Two successive stages in a small toy gearbox use the same gear. Each stage must slow the motion four times at its input. Heights are measured from the face nearest the driving side.

1. It turns freely on a fixed 1.5 mm steel shaft, at 563 rpm in one place and 141 rpm in the other, without grease.
2. In both places an 8-tooth pinion drives it from 10 mm away, module 0.5, shifted by +0.45. The driving teeth are there at heights of 0 to 1.7 mm.
3. In one place it drives a 32-tooth wheel 10 mm away, at heights of 3.7 to 5.1 mm. In the other it drives a 36-tooth wheel 11 mm away, at 2.9 to 4.7 mm. Both are module 0.5, shifted by -0.45.
4. A boss faces it at a height of 5.6 mm.
5. The torque is 3 mN m at most.

At 100,000 toys a year, that makes 200,000 gears.

A wheel and a pinion in one piece do both jobs, if the pinion is long enough for either place. The wheel has 32 teeth, four times the 8 that drive it, and is 1.4 mm thick to stay within the driver's 1.7 mm. The pinion has 8 teeth and runs from there to 5.4 mm. It covers both driven wheels and leaves 0.2 mm of end play before the boss.

Eight teeth would be badly undercut at standard proportions. The pinion is therefore shifted by +0.45 and the wheel by -0.45, which also keeps the 10 mm centres.

The highest tooth force is 3 / 2 = 1.5 N at the pinion. Acetal carries that and runs dry on steel. The bore is 1.6 mm, and the pinion keeps 0.8 mm of wall under its roots. Both sets of teeth are straight, and injection moulding forms them in one shot.

The model, in FreeCAD:

```python
"""Compound gear."""

import math
import FreeCAD as App
import Part
from FreeCAD import Vector


def polar(radius, degrees, z=0):
    return Vector(radius * math.cos(math.radians(degrees)), radius * math.sin(math.radians(degrees)), z)


LEAD_IN = 0.3
PINION = dict(module=0.5, teeth=8, shift=0.45, root=1.6, tip=2.65, thin=0.05)
WHEEL = dict(module=0.5, teeth=32, shift=-0.45, root=7.2, tip=8.3, thin=0.05)
SHAFT_D = 1.5
GEAR_BORE = SHAFT_D + 0.1
WHEEL_T, COMPOUND_L = 1.4, 5.4


def bore(d, mouth, end):
    """A straight hole with a lead-in at its mouth."""
    lead = Part.makeCone(d / 2 + LEAD_IN, d / 2, LEAD_IN, Vector(0, 0, mouth))
    hole = Part.makeCylinder(d / 2, end - mouth - LEAD_IN, Vector(0, 0, mouth + LEAD_IN))
    return lead.fuse(hole)


def half_tooth(gear, r):
    """Half the angle that a 20 degree involute tooth covers at radius r, undercut as its rack leaves it."""
    m, z, shift, pressure = gear["module"], gear["teeth"], gear["shift"], math.radians(20)
    pitch, involute = m * z / 2, lambda a: math.tan(a) - a
    base, deepest = pitch * math.cos(pressure), pitch - m * (1 - shift)
    thick = m * (math.pi / 2 + 2 * shift * math.tan(pressure)) - gear["thin"]
    flank = thick / (2 * pitch) + involute(pressure) - involute(math.acos(min(base / r, 1)))
    if r > base:
        return flank
    run = math.sqrt(max(r * r - deepest * deepest, 0))
    gap = (m * (math.pi / 4 - math.tan(pressure)) + gear["thin"] / 2 - run) / pitch + math.atan(run / deepest)
    return min(flank, math.pi / z - gap)


def spline(points):
    curve = Part.BSplineCurve()
    curve.interpolate(points)
    return curve.toShape()


def gear_outline(gear, height):
    """The toothed outline, with a tooth on +X."""
    z, root, tip = gear["teeth"], gear["root"], gear["tip"]
    flank = [(r, math.degrees(half_tooth(gear, r))) for r in (root + (tip - root) * k / 6 for k in range(7))]
    edges = []
    for middle in (360 * k / z for k in range(z)):
        rise = [polar(r, middle - a, height) for r, a in flank]
        fall = [polar(r, middle + a, height) for r, a in flank]
        following = polar(root, middle + 360 / z - flank[0][1], height)
        edges += [
            spline(rise),
            Part.Arc(rise[-1], polar(tip, middle, height), fall[-1]).toShape(),
            spline(fall[::-1]),
            Part.Arc(fall[0], polar(root, middle + 180 / z, height), following).toShape(),
        ]
    return Part.Face(Part.Wire(edges))


def teeth(gear, bottom, top):
    """A toothed disc between two heights."""
    return gear_outline(gear, bottom).extrude(Vector(0, 0, top - bottom))


gear = teeth(WHEEL, 0, WHEEL_T)
gear = gear.fuse(teeth(PINION, WHEEL_T, COMPOUND_L)).removeSplitter()
gear = gear.cut(bore(GEAR_BORE, 0, COMPOUND_L)).removeSplitter()

result = gear
Part.show(result)
```
